- Closes one end of an air valve's 68 x 40 mm body and leads in pilot air, up to 10 bar. 16,000 a year.
- Datum: the joint face, on the cylinder axis; z outward.
- Body: 33 mm cylinder; M5 screws at (±27.5, ±14.6), 14 long, needing 9 mm in the body; 34 x 1.5 O-ring.
- A brass port insert lies along x, from -40 to -25, at z = 9: 14 mm head, 13 mm shank with a groove.
- A spring seat, 15 across, stands on the axis at z = 0 with 146 N.
- The piston rests 7.5 mm below the joint and must stop after 7 mm on a soft ring, 19.5 x 26.3 x 2.
- A flat cover at z = 18, centred on x = -14.25, bridges two air holes inside an 11 mm O-ring. Its M4 screws, at y ±10.5, reach 5.8 mm in and use square nuts.
- A side passage for a later version is shut by a 3 mm ball.
- A spare port opens in the face at x = 34, at y = -1.2, z = 8: an 8.8 core for G1/8, blind, 12.5 deep, left unthreaded.

Passages, nut rooms and a port insert in one piece call for moulding. I use PA6-GF30, moulded round the insert.

- At 10 bar the force inside the 37.6 seal groove is 1.1 kN. A 5 flange carries it to four screws, stiffened by crossed ribs 4.6 wide.
- Air runs from the insert to a riser at x = -18, crosses under the cover, and drops at x = -11 into a cored room that opens on the piston. All passages are straight, so plain pins form them.
- A 16 pad at z = 0 takes the spring seat. Round it, a recess 1.5 deep leaves the soft ring 0.5 proud, which gives the 7 stroke. Six ribs pinch the ring against the wall.
- Side windows with ledges hold the nuts under a 3.1 roof, so steel takes the thread load.
- The O-ring groove is 1.1 deep: 27% squeeze.
- Coring from below evens the walls. Upright walls have 1 degree of draft, and the pins' holes 0.6.

CAD program (build123d, mm):

```python
"""End cap."""

from math import atan2, cos, radians, tan
from build123d import *

PILOT_CORE = 8.8
WIDTH = 68
DEPTH = 40
BEVEL = 0.8
SCREW_X = 27.5
SCREW_Y = 14.6
SCREWS = [(i * SCREW_X, j * SCREW_Y) for i, j in ((-1, -1), (1, -1), (1, 1), (-1, 1))]
DRAFT, PIN_DRAFT = 1, 0.6
FLANGE_H, CAP_H, SCREW_HOLE, SCREW_ROOM = 5, 18, 5.5, 11
PAD_X, PAD_START, PAD_W = -14.25, -24, 32.4
SLOPE_X, SLOPE, SLOPE_SKEW = 7.5, 28, 20
RIB_W, WAIST_X, WALL, WALL_ROOT, WEB_H = 4.6, 4.5, 2.2, 1.2, 8.6
PILOT_Z, PILOT_BOSS = 9, 17.6
SPARE_X, SPARE_Y, SPARE_Z, SPARE_BOSS = 18.5, -1.2, 8, 15.2
SPARE_DEPTH = 12.5  # blind
HUB_HOLE, HUB_FLOOR = 5.5, 4
RISER_X, RISER_D, FEED_D, DROP_X = -18, 3, 2.5, -11  # pilot air: in, up, under the cover and down
BALL_BOSS = 7.4
BALL_SEAT, BALL_DEPTH, BALL_FLOOR, CROSS_D = 2.97, 1.7, 2.7, 2.4
WINDOW_W, WINDOW_TOP, LEDGE_GAP, LEDGE_LOW, LEDGE_TOP = 7.8, 14.9, 5.2, 10.8, 12.4
WINDOW_BACK = 6.8
CAP_RING, CAP_GROOVE_W, CAP_GROOVE_H = (34, 1.5), 2.1, 1.1  # O-ring bore and cord
RECESS_H, RECESS_RIM, BUFFER_SEAT, STOP_PAD = 1.5, 2.5, 26, 16  # cored underside; the spring seat stands on the pad
GRIPS, GRIP_D, GRIP_W = 6, 20.2, 2  # ribs round the pad pinch the buffer against its seat's wall, warm or cold
CORE_X, CORE_L, CORE_W, CORE_H = -9, 9, 8, 14.5  # room under the pad
CORE_PINS = [(x, side * y, d, CORE_H) for x, y, d in ((-6.4, 8.2, 4), (-1.6, 6, 3), (-21.6, 4.8, 3)) for side in (-1, 1)]  # x, y, diameter, depth
CORE_PINS += [(22.6, 6.5, 4, 6), (21.2, -8, 3, 6)]  # beside the spare boss
COVER_SCREW_Y = 10.5
COVER_HOLE = 4.5
INSERT_D = 14
INSERT_PROUD = 6
INSERT_L = 15
INSERT_SHANK = 13
INSERT_GROOVE, INSERT_GROOVE_Z, INSERT_GROOVE_W = 11.8, 9, 2
EDGE = 0.4
ON_BASE = (Align.CENTER, Align.CENTER, Align.MIN)


def narrow_face(side, y, z):
    return Plane((side * WIDTH / 2, y, z), x_dir=(0, 1, 0), z_dir=(side, 0, 0))


def arch(d, height):
    """Section of a lying boss: round above its axis, drafted below."""
    with BuildSketch() as section:
        Trapezoid(d + 2 * height * tan(radians(DRAFT)), height, 90 - DRAFT, align=(Align.CENTER, Align.MIN))
        with Locations((0, height)):
            Circle(d / 2)
    return section.sketch


def rib_pockets():
    """The rooms between the side walls and the two ribs that run to the far screws."""
    rise = SCREW_Y / SCREW_X
    edge = RIB_W / 2 / cos(atan2(SCREW_Y, SCREW_X))
    wall = PAD_W / 2 - WALL
    with BuildSketch() as pockets:
        Polygon((WAIST_X, WAIST_X * rise + edge), ((wall - edge) / rise, wall), (PAD_X + WINDOW_W, wall), align=None)
        mirror(about=Plane.XZ)
        Polygon((edge / rise, 0), (WIDTH, edge - WIDTH * rise), (WIDTH, WIDTH * rise - edge), align=None)
        fillet(pockets.vertices(), 0.6)
    return pockets.sketch


def crown():
    """Pad, ribs and side walls of the cap, as they stand on its flange."""
    past_window, end = PAD_X + WINDOW_W / 2 + 0.5, SCREW_X - SCREW_ROOM / 4
    with BuildPart() as part:
        with BuildSketch(Plane.XY.offset(FLANGE_H)), Locations((PAD_START, 0)):
            Rectangle(end - PAD_START, PAD_W, align=(Align.MIN, Align.CENTER))
        extrude(amount=CAP_H - FLANGE_H, taper=DRAFT)
        with BuildSketch(Plane.YZ.offset(past_window)) as foot:  # the side walls blend into the flange
            with Locations((0, FLANGE_H)):
                Trapezoid(PAD_W, 2 * WALL_ROOT, 90 - DRAFT, align=(Align.CENTER, Align.MIN))
                Rectangle(PAD_W + 3 * WALL_ROOT, WALL_ROOT, align=(Align.CENTER, Align.MAX))
            fillet(foot.vertices().group_by(Axis.Y)[1].sort_by(Axis.X)[1:3], WALL_ROOT)
        extrude(amount=end - past_window)
        for side in (-1, 1):
            split(bisect_by=Plane(Pos(SLOPE_X, 0, CAP_H) * Rot(Z=side * SLOPE_SKEW) * Rot(Y=SLOPE)), keep=Keep.BOTTOM)
        with BuildSketch(Plane.XY.offset(FLANGE_H)):
            add(rib_pockets())
        extrude(amount=CAP_H, taper=-DRAFT, mode=Mode.SUBTRACT)
        with BuildSketch(Plane.XY.offset(FLANGE_H)), Locations((SPARE_X + 1, 0)):  # web from the ribs to the spare boss
            Rectangle(SCREW_X - SPARE_X - 2, 2 * SCREW_Y - RIB_W, align=(Align.MIN, Align.CENTER))
        extrude(amount=WEB_H - FLANGE_H, taper=DRAFT)
        with BuildSketch(Plane.XY.offset(FLANGE_H)), Locations(*SCREWS):  # room for the screw heads
            Circle(SCREW_ROOM / 2)
        extrude(amount=CAP_H, taper=-DRAFT, mode=Mode.SUBTRACT)
    return part.part


def nut_window(side):
    """The room of a side window, with two ledges for the square nut."""
    with BuildPart() as window:
        with BuildSketch(Plane((PAD_X, side * PAD_W / 2, 0), x_dir=(-side, 0, 0), z_dir=(0, side, 0))):
            for width, low, top in ((WINDOW_W, FLANGE_H, LEDGE_LOW), (LEDGE_GAP, LEDGE_LOW, LEDGE_TOP), (WINDOW_W, LEDGE_TOP, WINDOW_TOP)):
                with Locations((0, (low + top) / 2)):
                    Rectangle(width, top - low)
        extrude(amount=WINDOW_BACK - PAD_W / 2, taper=PIN_DRAFT)
    return window.part


def insert_blank():  # the knurl is drawn plain
    """The insert's outside: a knurled shank against torque, a groove against pull."""
    with BuildPart() as blank:
        Cylinder(INSERT_D / 2, INSERT_PROUD, align=ON_BASE)
        Cylinder(INSERT_SHANK / 2, INSERT_L, align=ON_BASE)
        rims = blank.edges().filter_by(GeomType.CIRCLE).sort_by(Axis.Z)
        chamfer([rims[0], rims[-1]], EDGE)
        with BuildSketch(Plane.XY.offset(INSERT_GROOVE_Z)):
            Circle(INSERT_D / 2)
            Circle(INSERT_GROOVE / 2, mode=Mode.SUBTRACT)
        extrude(amount=INSERT_GROOVE_W, mode=Mode.SUBTRACT)
    return blank.part


INSERT_PLACE = Pos(-WIDTH / 2 - INSERT_PROUD, 0, PILOT_Z) * Rot(Y=90)

ball_face = Plane((RISER_X, -DEPTH / 2, FLANGE_H), x_dir=(0, 0, -1), z_dir=(0, -1, 0))
cored = [(ball_face, CROSS_D, DEPTH / 2),  # cross passage, shut by the ball
         (narrow_face(-1, 0, PILOT_Z), FEED_D, WIDTH / 2 + RISER_X),
         (Plane((RISER_X, 0, CAP_H)), RISER_D, CAP_H - FLANGE_H + RISER_D / 2),
         (Plane((DROP_X, 0, CAP_H)), RISER_D, CAP_H - CORE_H),
         (Plane((0, 0, CAP_H)), HUB_HOLE, CAP_H - HUB_FLOOR),  # where the ribs cross
         (narrow_face(1, SPARE_Y, SPARE_Z), PILOT_CORE, SPARE_DEPTH),
         *[(-Plane((x, y, 0)), d, depth) for x, y, d, depth in CORE_PINS]]
with BuildPart() as cap:
    with BuildSketch(narrow_face(1, SPARE_Y, 0)):  # spare boss
        add(arch(SPARE_BOSS, SPARE_Z))
    extrude(amount=SPARE_X - WIDTH / 2)
    split(bisect_by=Plane(Pos(SPARE_X, 0, 0) * Rot(Y=90 + DRAFT)))
    with BuildSketch(Plane.YZ.offset(-WIDTH / 2)):  # pilot boss
        add(arch(PILOT_BOSS, PILOT_Z))
    extrude(amount=WIDTH / 2 + PAD_START + 1)
    with BuildSketch():  # flange
        RectangleRounded(WIDTH, DEPTH, BEVEL)
    extrude(amount=FLANGE_H, taper=DRAFT)
    add(crown())
    add([nut_window(-1), nut_window(1), INSERT_PLACE * insert_blank()], mode=Mode.SUBTRACT)
    with BuildSketch(ball_face):  # boss round the cross passage
        Circle(BALL_BOSS / 2)
    extrude(amount=WINDOW_BACK - DEPTH / 2 - 1, taper=-PIN_DRAFT)
    with BuildSketch(Plane(ball_face.origin, x_dir=(1, 0, 0))):  # the ball's seat, its rim hot-staked over the ball
        with Locations((0, BALL_DEPTH)):
            Circle(BALL_SEAT / 2)
            Rectangle(BALL_SEAT / 2, BALL_FLOOR - BALL_DEPTH, align=Align.MIN)
        split(bisect_by=Plane.YZ)
    revolve(axis=Axis(ball_face.origin, ball_face.z_dir), mode=Mode.SUBTRACT)
    for face, d, depth in cored:
        with BuildSketch(face):
            Circle(d / 2)
        extrude(amount=-depth, taper=PIN_DRAFT, mode=Mode.SUBTRACT)
    with BuildSketch(), Locations((CORE_X, 0)):  # leads the pilot air down to the piston
        RectangleRounded(CORE_L, CORE_W, 1)
    extrude(amount=CORE_H, taper=DRAFT, mode=Mode.SUBTRACT)
    with BuildSketch():  # recesses, which leave lands at the rim, the screws, the seal, the insert and the pad
        Rectangle(WIDTH - 2 * RECESS_RIM, DEPTH - 2 * RECESS_RIM)
        with Locations(*SCREWS):
            Circle(SCREW_ROOM / 2, mode=Mode.SUBTRACT)
        Circle(DEPTH / 2, mode=Mode.SUBTRACT)
        Rectangle(WIDTH / 2, INSERT_SHANK * 0.6, align=(Align.MAX, Align.CENTER), mode=Mode.SUBTRACT)
        fillet(vertices(), 0.6)
        Circle(BUFFER_SEAT / 2)
        Circle(STOP_PAD / 2, mode=Mode.SUBTRACT)
        with PolarLocations(STOP_PAD / 2, GRIPS, start_angle=180 / GRIPS):
            SlotOverall(GRIP_D - STOP_PAD, GRIP_W, mode=Mode.SUBTRACT)
    extrude(amount=RECESS_H, mode=Mode.SUBTRACT)
    with BuildSketch():  # O-ring groove
        Circle((sum(CAP_RING) + CAP_GROOVE_W) / 2)
        Circle((sum(CAP_RING) - CAP_GROOVE_W) / 2, mode=Mode.SUBTRACT)
    extrude(amount=CAP_GROOVE_H, mode=Mode.SUBTRACT)
    with Locations(Plane.XY.offset(FLANGE_H)), Locations(*SCREWS):
        Hole(SCREW_HOLE / 2, FLANGE_H)
    with Locations(*[(PAD_X, side * COVER_SCREW_Y, CAP_H) for side in (-1, 1)]):
        Hole(COVER_HOLE / 2, CAP_H - LEDGE_TOP)

result = cap.part
```
